Inside the hollow column of a woodworking machine, two upright plates stiffen the column beneath a long cantilever beam. Each stands on the saddle plate (height 0), fits between front and rear walls whose inner faces are 942 mm apart, and meets the beam's flat underside at 541.5 mm. The overhanging carriage, the beam and hard braking load the pair with about 28 kN m in the plates' own plane, half on each. Bearing blocks under the saddle are screwed down from inside the column, so an arm with a key must get past each plate close to the saddle. The shop makes 80 a year, for indoor use in wood dust.

The plate has to be stiff in its own plane and still let an arm through. It is 12.7 mm S235, laser-cut to 941.9 x 541.5 mm, so it meets saddle, both walls and beam and can be welded to all four.

The way in is a 420 x 200 mm slot with round ends, centred 200 mm above the saddle. That leaves a 100 mm band below it for the foot weld, and 261 mm of plate on either side. The slot lies about the middle of the width, where bending stress is lowest. At that level the section modulus is 12.7 x (942³ - 420³) / (6 x 942) = 1.71e6 mm³, so 14 kN m gives 8 MPa. Stiffness governs, not strength. No edge needs machining, because the rail seats are milled after the column is welded.

The part in FreeCAD (millimetres):

```python
"""Column web, drawn lying flat: y is the height above the saddle plate, z the thickness."""

import FreeCAD as App
import Part
from FreeCAD import Vector

SHEET = 1.9
PLATE_13 = 12.7
PLATE_19 = 19.05
PLATE_25 = 25.4
SEAT_CUT = 3
GUIDE_45_TOP = 70
SKIRT_Z1 = 470
SILL = (101.6, 355.6, 6.35)
BED_Z = SKIRT_Z1 - SHEET - SILL[1]
GIRDER = (254, 508, 12.7)
GIRDER_TOP = BED_Z + GIRDER[1]
X_PAD = (76.2, 28.575)
X_RAIL_Z = GIRDER_TOP + X_PAD[1] - SEAT_CUT
SADDLE_Z = X_RAIL_Z + GUIDE_45_TOP - SEAT_CUT
SADDLE_TOP = SADDLE_Z + PLATE_25
BEAM_Z0 = 1280
COLUMN_Y = (1885, 2865)
COLUMN_SPAN = COLUMN_Y[1] - COLUMN_Y[0] - 2 * PLATE_19
MANHOLE = (420, 200)

height = BEAM_Z0 - SADDLE_TOP
web = Part.makeBox(COLUMN_SPAN, height, PLATE_13, Vector(-COLUMN_SPAN / 2, 0, 0))

r = MANHOLE[1] / 2
x = MANHOLE[0] / 2 - r
y = MANHOLE[1]
slot = Part.Wire([
    Part.LineSegment(Vector(-x, y - r, 0), Vector(x, y - r, 0)).toShape(),
    Part.Arc(Vector(x, y - r, 0), Vector(x + r, y, 0), Vector(x, y + r, 0)).toShape(),
    Part.LineSegment(Vector(x, y + r, 0), Vector(-x, y + r, 0)).toShape(),
    Part.Arc(Vector(-x, y + r, 0), Vector(-x - r, y, 0), Vector(-x, y - r, 0)).toShape(),
])
web = web.cut(Part.Face(slot).extrude(Vector(0, 0, PLATE_13)))

result = web
Part.show(result)
```
